In a robot's wrist, a short hollow shaft passes the drive from the forearm's tube to a mitre gear. All distances are from the gear's apex.

- The gear has a 20 mm bore and a 27 mm hub ending at 25 mm. Two 3 mm pins at 22 mm reach in to 7.25 mm from the axis.
- Two 25 × 37 × 7 bearings carry your part, at 27 and 46.5 mm.
- The tube's 25 mm socket slides over its rear, from 58 to 79 mm, and has a 4 mm slot for a key.
- A second shaft runs inside at another speed, on 10 × 19 × 5 bearings at 30 and 55 mm. A 0.5 mm shim behind the rear one keeps a circlip's lugs off its inner ring. The shaft is 12.5 across ahead of the bearings, and its own gear's 14 mm hub reaches back to 19.

It carries some 2 N m at up to 4,700 rpm, reversing, in grease. We need 400 a year.

Two shafts share one line here, so the part is a sleeve with seats inside and out. It is turned from C45 and its seats are ground. It runs from 14 to 78 mm, which leaves the tube 1 mm of axial room.

Outside, the nose is 20.03 mm, a press fit for the gear. A 28 mm collar between the bearings sets their distance. The rear is 24.96 mm, so the tube slides on, with a seat for a 4 × 4 × 8 key. The key is sunk only 1.8 mm, for the wall under it is down to 1.2.

Inside, a 19 mm bore takes both small bearings, with a circlip groove behind them. The front is 15.5 mm and clears the inner gear's hub. From 20 to 28 mm the bore narrows to 13.5. That puts more wall under the pins and keeps their ends 0.5 mm short of the bore, yet clears the inner shaft.

CAD program (OpenSCAD, mm):

```openscad
// Hollow stub.

$fn = 96;

eps = 0.01;
LEAD_IN = 0.5;
SLIP = 0.04;        // play of a pilot or a sliding seat, taken off the shaft
KEY_GRIP = 0.02;    // interference of a key in its seat
RING_GRIP = 0.01;

// Bearings: bore, outside, width
BEARING_6800 = [10, 19, 5];
BEARING_6805 = [25, 37, 7];
JOURNAL_D = BEARING_6805[0];
JOURNAL_W = BEARING_6805[2];
JOURNAL = JOURNAL_D + RING_GRIP;    // k5
SEAT = BEARING_6800[1];             // H7

// Circlip in the bore, DIN 472
CLIP_GROOVE = 20;
CLIP_WIDTH = 1.1;

PIN_D = 3;

// Mitre gear; back and pin are measured from the apex
BEVEL_BACK = 25;
BEVEL_PIN = 22;
STUB_BEVEL_GRIP = 0.03;
SHIM_T = 0.5;

STUB_JOURNALS = [27, 46.5];
STUB_NOSE = 20;
STUB_END = 78;
STUB_BORE = 15.5;
TUBE_END = 58;

// Key, DIN 6885 A
KEY_W = 4;
KEY_H = 4;
KEY_LENGTH = 8;
KEY_SUNK = 1.8;

STUB_WAIST = [13.5, 20, 28];    // the bore under the gear's pins: across, from, to
STUB_BEARINGS = [30, 55];

STUB_KEY_Z = STUB_END - KEY_LENGTH / 2 - 2;
BIG_START = 14;
STUB_BACK = STUB_BEARINGS[1] + BEARING_6800[2];
OUTER_CLIP_Z = STUB_BACK + SHIM_T;

// Steps: diameter, from, to; two 6805 with a collar between them
STUB_STEPS = [
    [STUB_NOSE + STUB_BEVEL_GRIP, BIG_START, BEVEL_BACK],
    [JOURNAL, BEVEL_BACK, STUB_JOURNALS[0] + JOURNAL_W],
    [JOURNAL_D + 3, STUB_JOURNALS[0] + JOURNAL_W, STUB_JOURNALS[1]],
    [JOURNAL, STUB_JOURNALS[1], TUBE_END - 2],
    [JOURNAL_D - SLIP, TUBE_END - 2, STUB_END]
];

BORE_STEPS = [
    [STUB_BORE, BIG_START, STUB_WAIST[1]],
    STUB_WAIST,
    [STUB_BORE, STUB_WAIST[2], STUB_BEARINGS[0]],
    [SEAT, STUB_BEARINGS[0], STUB_END]
];

// The outline [radius, z] of steps, with every outside corner chamfered.
// out is 1 for a shaft, -1 for a bore.
function stepped(steps, out = 1) = [
    for (k = [0 : len(steps) - 1], way = [1, -1])
        let (
            d = steps[k][0],
            z = steps[k][way == 1 ? 1 : 2],
            j = k - way,
            drop = j < 0 || j >= len(steps) ? LEAD_IN * 4 : out * (d - steps[j][0]) / 2,
            c = drop > 0.3 ? min(LEAD_IN, drop / 2) : 0,
            face = [d / 2 - out * c, z],
            side = [d / 2, z + way * c]
        )
        each (c == 0 ? [side] : way == 1 ? [face, side] : [side, face])
];

function reversed(list) = [for (i = [len(list) - 1 : -1 : 0]) list[i]];

// Revolves a stepped sleeve about Z.
module turned(outside, inside) {
    rotate_extrude()
        polygon(concat(stepped(outside), reversed(stepped(inside, -1))));
}

// The groove of a circlip, from z upward.
module groove(z) {
    mouth = 2 * SEAT - CLIP_GROOVE;
    rotate_extrude()
        translate([mouth / 2, z])
            square([(CLIP_GROOVE - mouth) / 2, CLIP_WIDTH]);
}

// A key's seat on the +X side of a shaft, centred at z.
module keyseat(d, z) {
    half = (KEY_W - KEY_GRIP) / 2;
    translate([d / 2 - KEY_SUNK, 0, z])
        rotate([90, 0, 90])
            linear_extrude(KEY_H)
                hull()
                    for (side = [-1, 1])
                        translate([0, side * (KEY_LENGTH / 2 - half)])
                            circle(half);
}

module cross_hole(z, across = 40) {
    translate([0, 0, z])
        rotate([0, 90, 0])
            cylinder(d = PIN_D, h = across, center = true);
}

difference() {
    turned(STUB_STEPS, BORE_STEPS);
    groove(OUTER_CLIP_Z);
    keyseat(JOURNAL_D, STUB_KEY_Z);
    cross_hole(BEVEL_PIN);
}
```
